Main structural half of a right arm on a flying toy car: it ties rotor, motor and wheel to the body. From the rotor's axis, x aft, y outboard, z above the floor:

- motor 7 x 20 at y -6.85, shaft down, lower face at z 12.4, with a 5.04 pinion below it; it runs warm
- rotor bush 3.5 x 2, z 11.5 to 13.5
- axle pin, 1.5 across, along y at z 14.5, from y 9.55 in to 3.95
- pod barrel from z 20, but from z 22 outboard of y -1.5; radius 6.8 round the rotor, 5.15 round the motor; 1.1 pilots at x ±4.2, y 0.3
- cover below, from z 14.5, screwed at y -14.8
- body: notch 13 wide, top at z 18.5, at y -20.5; then a 5.0 peg at y -27.5, top at z 16.7, with a 1.7 screw through it

The motor's leads and 3.04 x 1.15 plug pass down inside. The wheel pushes up with 12.5 N at y 12.4. Yearly: 200,000.

The worst load is the wheel's: 12.5 N x 33 mm = 410 N mm at the body's notch. I mould the arm in PA6, which also keeps its grip on a warm motor and a pressed pin.

Two spars at x ±3.4 run from the motor's sleeve through the neck to the body screw. They are 0.8 mm thick and 6.2 mm deep at the notch, 10 mm³ together, so about 40 MPa before the skin helps. That suits a short push, not a lasting one.

The motor slides into a sleeve against a 0.8 mm lip, whose 5.4 mm hole lets the pinion through. Three small ribs, 0.09 mm tight on the diameter, crush and grip it, which forgives mould scatter. The bush is held the same way.

At the inboard end a cup presses on the body's peg, so the arm stays put before the screw goes in. A window in the deck passes the plug, and two clips beside the rear spar hold the leads. The axle hole lies across the mould's pull and needs the one slide.

The model, in CadQuery:

```python
"""Right arm top."""

import math
import cadquery as cq

WIDTH = 105  # over the wheels
ROTOR_Y = 37.5
WHEEL_D = 29
SEAM = WHEEL_D / 2  # the shells and the arms part at axle height
WALL = 0.8
DRAFT = 0.7
SLOPE = math.tan(math.radians(DRAFT))
SMALL_PILOT = 1.1
SMALL_CLEAR = 1.6
SMALL_BOSS = 2.8
LARGE_CLEAR = 1.9
SOCKET_Y = 17  # the body's sockets for the arms end here
ARM = [(-20.1, 8.2, 11.1, 5.4, 4.5), (-12.6, 8.0, 9.8, 5.3, 4.5), (-5.6, 7.8, 8.75, 5.2, 4.45), (1.1, 7.35, 7.65, 4.95, 4.35), (6.5, 6.05, 6.05, 4.35, 3.9),
       (9.1, 3.8, 3.8, 3.3, 3.1)]
ARM_ROOT = SOCKET_Y + 0.1 - ROTOR_Y
COLLAR = [(ARM_ROOT, 8.6, 11.5, 5.8, 4.8), (-17.8, 8.45, 11.15, 5.75, 4.8)]
NECK = [(y, 6.4, 6.4, 4.0, 3.3) for y in (ARM_ROOT - 3.5, ARM_ROOT + 1.2)]
NECK_ROUND = (0.5, 0.15)
SPAR_X, SPAR_Z = 3.4, 12.3  # two deep ribs carry the wheel's load from the motor's sleeve through the neck to the body screw
BODY_SCREW_Y = 10
TONGUE_TOP, TONGUE_T = SEAM + NECK[0][3], 1.8
PEG_D, PEG_L = 5.0, 2.5  # a cup under the tongue is pressed on the top of the body screw's well, and holds the arm until the shell is on
ARM_RIBS, ARM_RIB = (-16.4, -14.6, -12.8), (2.8, 8.2, 0.7, 0.25)  # across the arm's top, behind the axle: y; from and to which x, width, height
CLIPS, CLIP_X, CLIP_Z = (-11.5, -17.5), 5.4, 15.2  # the motor's leads are pushed up between the rear spar and these fingers
ARM_SCREW_Y = -14.8
ARM_SCREW_SEAT = 12.5
POD_R = 6.8
POD_MOTOR_R = 5.15
POD_Z = 20.0
POD_SEAM, POD_SEAM_Y = 22, -1.5  # outboard of this y the arm rises into the wide barrel's wall
BARREL_SCREWS = [(4.2, 0.3), (-4.2, 0.3)]
WIRE_WINDOW = [(2.0, -1.8), (1.9, -2.7), (3.7, -4.3), (5.5, -2.4), (5.4, -1.0)]  # in the deck; passes the motor's plug
MODULE = 0.4
GEAR_TEETH = 24
PINION_TEETH = 10
MOTOR_Y = -MODULE * (GEAR_TEETH + PINION_TEETH) / 2 - 0.05  # the mesh neither binds nor skips at 0.1 more or less
MOTOR_D = 7
MOTOR_Z = 12.4
BUSH_D = 3.5
BUSH_L = 2
LOWER_BUSH_Z = 11.5
SHAFT_WAY = 2.5
PINION_WAY = 5.4
CRUSH = 0.09
LEAD_IN = 0.3
WHEEL_W = 5.2
END_PLAY = 0.5  # the axle pin's shoulder stops on the arm and leaves the wheel this much
PIN_D, PIN_L, PIN_FIT = 1.5, 5.6, 0.08  # the knurled shank in the arm
AXLE_END = WIDTH / 2 - WHEEL_W - END_PLAY / 2 - ROTOR_Y


def group(parts):
    """Several bodies on one stack, to be joined or cut in one go."""
    return cq.Workplane().newObject([part.val() for part in parts])


def inset(points, by):
    """A polygon with each edge moved inward."""
    ring = [cq.Vector(*p) for p in points]
    hand = math.copysign(1, sum(a.cross(b).z for a, b in zip(ring, ring[1:] + ring[:1])))
    normals = [cq.Vector(0, 0, hand).cross(b - a).normalized() for a, b in zip(ring, ring[1:] + ring[:1])]
    moved = [p + (m + n) * (by / (1 + m.dot(n))) for p, m, n in zip(ring, normals[-1:] + normals, normals)]
    return [(p.x, p.y) for p in moved]


def blended(points, blends):
    """A closed wire whose corners are blended over the given shares of the edge before and the edge after."""
    ring, edges = [cq.Vector(*p) for p in points], []
    ends = [(p + (ring[k - 1] - p) * a, p + (ring[(k + 1) % len(ring)] - p) * b) for k, (p, (a, b)) in enumerate(zip(ring, blends))]
    for p, (start, end), (following, _) in zip(ring, ends, ends[1:] + ends[:1]):
        if (end - start).Length > 1e-6:
            edges.append(cq.Edge.makeBezier([start, p, end]))
        if (following - end).Length > 1e-6:
            edges.append(cq.Edge.makeLine(end, following))
    return cq.Wire.assembleEdges(edges)


def cone(r0, r1, height, origin, x_dir=(1, 0, 0), way=1):
    """A cone that stands on origin and points upward (1) or downward (-1)."""
    plane = cq.Plane(origin, x_dir, (0, 0, way))
    return cq.Workplane(obj=cq.Solid.makeCone(r0, r1, height).moved(cq.Location(plane)))


def post(x, y, d, tip, root):
    """A drafted round boss or core pin: d across at its tip, wider toward its root."""
    height = abs(root - tip)
    return cone(d / 2, d / 2 + SLOPE * height, height, (x, y, tip), (-1, 0, 0), math.copysign(1, root - tip))


def pin(x, y, d, z0, z1):
    return cq.Workplane(origin=(x, y, z0)).circle(d / 2).extrude(z1 - z0)


def mouth(x, y, d, z, way):
    """The lead-in of a seat of diameter d that opens at height z, upward (1) or downward (-1)."""
    return cone(d / 2 - 0.1, d / 2 + LEAD_IN + 0.05, LEAD_IN + 0.15, (x, y, z - way * (LEAD_IN + 0.1)), way=way)


def seat(x, y, d, floor, top, tight=CRUSH):
    """A drafted bore for a smooth part of diameter d, with three flat ribs, without draft, that crush by tight and grip it."""
    flats = (cq.Workplane(origin=(x, y, min(floor, top))).transformed(rotate=(0, 0, 90))
             .polygon(3, 2 * (d - tight)).extrude(abs(top - floor)))
    return post(x, y, d + 0.06, floor, top).intersect(flats)


def rib(x0, x1, y0, y1, tip, root):
    """A drafted block or pocket: this size at its tip, wider toward its root."""
    grow = SLOPE * abs(root - tip)
    return (cq.Workplane(origin=((x0 + x1) / 2, (y0 + y1) / 2, tip))
            .rect(x1 - x0, y1 - y0)
            .workplane(offset=root - tip)
            .rect(x1 - x0 + 2 * grow, y1 - y0 + 2 * grow)
            .loft(ruled=True))


def tube(rows, wall=0.0, past=(0, 0), fore=(0.8, 0.3), aft=(0.55, 0.15)):
    """The upper half of an arm along y, rounder in front than behind; past moves its two drafted ends along y."""
    sections = []
    for k, (y, before, behind, high, _) in enumerate(rows):
        first, last = k == 0, k == len(rows) - 1
        y, lean, top = y + past[0] * first + past[1] * last, SLOPE * (first - last), high - wall
        ring = [(wall - before, -wall), (wall + 0.25 - before, top), (behind - wall - 0.25, top), (behind - wall, -wall)]
        sections.append(blended([(x, y + lean * up, SEAM + up) for x, up in ring], [(0, 0), fore, aft[::-1], (0, 0)]))
    return cq.Workplane(obj=cq.Solid.makeLoft(sections, len(rows) <= 3))


def eight(z0, z1, wall=0.0):
    """The pod's outline, two barrels side by side, drafted inward from z0 to z1."""
    less0, less1 = (wall + SLOPE * (z - POD_Z) for z in (z0, z1))
    return cone(POD_R - less0, POD_R - less1, z1 - z0, (0, 0, z0), (0, -1, 0)).union(
        cone(POD_MOTOR_R - less0, POD_MOTOR_R - less1, z1 - z0, (0, MOTOR_Y, z0), (0, 1, 0)))


def arm_skin(wall=0.0):
    """The outside of the arm's upper half, or the room that lies a wall inside it."""
    rows = [(y - wall * max(y, 0) / ARM[-1][0], *size) for y, *size in ARM]
    outboard = cq.Workplane(cq.Plane((0, ARM_ROOT + 0.5 + 0.6 * wall, SEAM), (1, 0, 0), (0, 1, -SLOPE))).rect(80, 80).extrude(80)
    limb = tube(rows, wall * 1.05).intersect(outboard)
    neck = tube(NECK, wall, (-wall, wall), NECK_ROUND, NECK_ROUND)
    collar = [] if wall else [tube(COLLAR)]
    return limb.union(group([*collar, neck, eight(SEAM + 0.5 - wall, POD_Z - wall, wall)]))


PEG_Z = TONGUE_TOP - TONGUE_T - PEG_L
SLEEVE_D = MOTOR_D + 2 * WALL
AXLE_BLOCK = PIN_D / 2 + 1


def axle_hole(past=0.0):
    """Its floor lies just behind the pin's tip; its lead-in leaves a land for the pin's shoulder."""
    r, floor = (PIN_D - PIN_FIT) / 2, AXLE_END - PIN_L - 0.2
    section = [(0, floor), (r, floor), (r, AXLE_END - 0.3), (r + 0.15, AXLE_END), (r + 0.15, AXLE_END + past), (0, AXLE_END + past)]
    return cq.Workplane(origin=(0, 0, SEAM)).polyline(section).close().revolve(360, (0, 0, 0), (0, 1, 0))


def axle_block():
    """The U-shaped block that takes the axle pin."""
    r = AXLE_BLOCK
    return (cq.Workplane("XZ", origin=(0, 2, 0))
            .moveTo(-r, SEAM)
            .threePointArc((0, SEAM - r), (r, SEAM))
            .lineTo(r + 0.07, POD_Z)
            .lineTo(-r - 0.07, POD_Z)
            .close()
            .extrude(-(AXLE_END - 2)))


def deck_holes():
    """Motor seat, shaft way, the leads' window with its lead-in, screw holes and the axle block's hollow in the pod's floor."""
    rings = [cq.Wire.makePolygon([cq.Vector(*p, z) for p in inset(WIRE_WINDOW, by)], close=True)
             for by, z in ((0, POD_Z - WALL - 0.3), (0, POD_Z - LEAD_IN), (-0.25, POD_Z + 0.05))]
    return [seat(0, MOTOR_Y, MOTOR_D, MOTOR_Z, POD_Z + 1), mouth(0, MOTOR_Y, MOTOR_D, POD_Z, 1), post(0, 0, SHAFT_WAY, LOWER_BUSH_Z + BUSH_L, POD_Z + 1),
            cq.Workplane(obj=cq.Solid.makeLoft(rings, True)), rib(-0.85, 0.85, 2.3, 4.8, SEAM + AXLE_BLOCK, POD_Z + 1),
            *[pin(*p, SMALL_CLEAR, POD_Z - WALL, POD_Z + 1) for p in BARREL_SCREWS]]


def pod_collar():
    """The foot of the wide barrel's wall, which belongs to the arm."""
    height = POD_SEAM - POD_Z
    outside = cone(POD_R, POD_R - SLOPE * height, height, (0, 0, POD_Z), (0, -1, 0))
    return (outside.intersect(cq.Workplane(origin=(0, 9 + POD_SEAM_Y, 0)).rect(18, 18).extrude(30))
            .cut(pin(0, 0, 2 * (POD_R - WALL), POD_Z, POD_SEAM)))


def lip(r, z, height):
    """A short piece of a ring inside the barrel's wall."""
    return (cq.Workplane(origin=(0, 0, z)).circle(r).circle(POD_R - 2 * WALL).extrude(height)
            .intersect(cq.Workplane(origin=(0, 6, z)).box(7, 6, 10)))


def clip(y):
    """A finger beside the rear spar, with a lead-in; the two leads lie side by side between them, 0.1 tight."""
    section = [(CLIP_X - 0.06, POD_Z), (CLIP_X, CLIP_Z + 0.5), (CLIP_X + 0.3, CLIP_Z), (CLIP_X + WALL, CLIP_Z), (CLIP_X + WALL + 0.06, POD_Z)]
    return (cq.Workplane("XZ", origin=(0, y - 2, 0)).polyline(section).close().extrude(-4)
            .intersect(rib(0, 9, y - 0.6, y + 0.6, CLIP_Z - 1, POD_Z + 1)))


def make_right_arm_top():
    eye = BODY_SCREW_Y - ROTOR_Y

    def spars(top):
        return [rib(x - WALL / 2, x + WALL / 2, eye - 1, MOTOR_Y - 1, SPAR_Z, top) for x in (-SPAR_X, SPAR_X)]

    # motor sleeve, bush boss, the web between them, screw boss and the spars' lower edges
    inside = (
        post(0, MOTOR_Y, SLEEVE_D, MOTOR_Z - WALL, POD_Z - 0.5)
        .union(post(0, 0, BUSH_D + 0.1 + 2 * WALL, LOWER_BUSH_Z, POD_Z - 0.5))
        .union(rib(-1.6, 1.6, MOTOR_Y + 3.2, -1.4, LOWER_BUSH_Z + 0.3, POD_Z - 0.6))
        .union(post(0, ARM_SCREW_Y, SMALL_BOSS, ARM_SCREW_SEAT + 1, POD_Z - 0.5))
        .union(group(spars(TONGUE_TOP - 1)))
    )

    # rib along the top
    top_rib = cq.Workplane("XZ", origin=(0, -17.4, 0)).center(0, POD_Z - 0.55).ellipse(2.4, 1.0).extrude(-5.4)
    start, end, wide, high = ARM_RIB
    cross_ribs = [tube(ARM, -high).intersect(rib(start, end, y - wide / 2, y + wide / 2, POD_Z + 1, POD_Z - 2.5)) for y in ARM_RIBS]
    room = arm_skin(WALL).cut(group([axle_block(), *spars(POD_Z + 1), *[clip(y) for y in CLIPS]]))
    arm = (
        arm_skin()
        .union(top_rib)
        .union(group(cross_ribs))
        .cut(room)
        .union(inside)
        .union(axle_block().intersect(cq.Workplane().rect(6, 24).extrude(SEAM + 2.2)))
    )

    # tongue that the body screw passes
    side = SPAR_X + 0.6
    tongue = (
        cq.Workplane(origin=(0, 0, TONGUE_TOP))
        .polyline([(-side, ARM_ROOT + 0.6), (-side, eye - 1.2), (side, eye - 1.2), (side, ARM_ROOT + 0.6)])
        .close()
        .extrude(-TONGUE_T)
        .union(pin(0, eye, PEG_D + 2 * WALL, PEG_Z, TONGUE_TOP))
    )
    arm = arm.union(tongue).cut(group([
        seat(0, eye, PEG_D, PEG_Z + PEG_L, PEG_Z - 1), mouth(0, eye, PEG_D - CRUSH, PEG_Z, -1), pin(0, eye, LARGE_CLEAR, PEG_Z, TONGUE_TOP)]))

    # lip that centres the barrel
    arm = (
        arm.union(pod_collar())
        .union(lip(POD_R - WALL + 0.1, POD_Z, POD_SEAM - POD_Z))
        .union(lip(POD_R - WALL - 0.08, POD_SEAM, 0.9))
    )

    return arm.cut(group([*deck_holes(), axle_hole(1)])).cut(group([
        pin(0, MOTOR_Y, PINION_WAY, 0, MOTOR_Z), seat(0, 0, BUSH_D, LOWER_BUSH_Z + BUSH_L, LOWER_BUSH_Z - 1), mouth(0, 0, BUSH_D - CRUSH, LOWER_BUSH_Z, -1),
        pin(0, ARM_SCREW_Y, SMALL_PILOT, 0, ARM_SCREW_SEAT + 5.7)]))


result = make_right_arm_top()
```
